A forklift's side-shifting fork carrier hangs on a plate by its upper edge. If the fork tips land on something, its lower bar tries to swing out. Two of these parts hold it in, and must come off so that the carrier can be lifted away.

- The bar's back face is the datum. It has two M10 threads, 24 mm deep and 40 mm apart, 12.5 mm below the slideway's lower edge.
- The slideway is a plastic channel on the plate's edge. It reaches 36 mm behind the datum and is 50 mm high.
- The carrier slides 50 mm each way. In normal work this part should not rub.
- The bar's back face ends 25 mm below the slideway's edge.
- Worst pull: 9 kN on each, in the middle of the slideway's height. 120 a year.

The part is an L: a bridge that passes under the slideway and a lip that rises behind it. Both stand 1.5 mm clear, so nothing rubs until the bar swings.

The bridge is 23 mm high. With the 1.5 mm of play, it ends 0.5 mm above the lower edge of the bar's back face, so its full height bears on the bar. The lip is 12.5 mm thick, 80 mm wide and 57 mm long, enough to cover the channel's whole height. The pull acts 26.5 mm above the lip's root, which gives 9,000 × 26.5 / (80 × 12.5² / 6) = 114 MPa, and less with the play taken up. S355 suffices.

Two M10 screws run through the 50 mm bridge into the bar. The hook pries about its lower edge, 12 mm below them: 9 × 49.5 / 12 = 37 kN, or 19 kN a screw. A class 8.8 M10 bears about 33 kN.

The hook is sawn from bar, milled to the L and drilled 11 mm. Undoing its two screws takes it off.

The model, in CadQuery:

```python
"""Shift hook, drawn upside down: z points down in the truck.

y = 0 is the bar's back face; z = 0 is the bridge's upper face, 1.5 mm under the slideway.
"""

import cadquery as cq

HEAVY = 25
WEAR = 5
WEAR_SLOT, HOOK_BACK = HEAVY + 1, 50  # the slot takes the plate's rolling tolerance
KEEPER = (80, 23, 57)
KEEPER_PLAY = 1.5
KEEPER_SCREWS = [(-20, 11), (20, 11)]
KEEPER_GAP = WEAR_SLOT + 2 * WEAR + KEEPER_PLAY

width, bridge, lip = KEEPER
hook = (
    cq.Workplane("YZ")
    .polyline([
        (0, 0),
        (0, bridge),
        (-HOOK_BACK, bridge),
        (-HOOK_BACK, -lip),
        (-KEEPER_GAP, -lip),
        (-KEEPER_GAP, 0),
    ])
    .close()
    .extrude(width / 2, both=True)
)
screws = cq.Workplane("XZ").pushPoints(KEEPER_SCREWS).circle(11 / 2).extrude(HOOK_BACK)

result = hook.cut(screws)
```
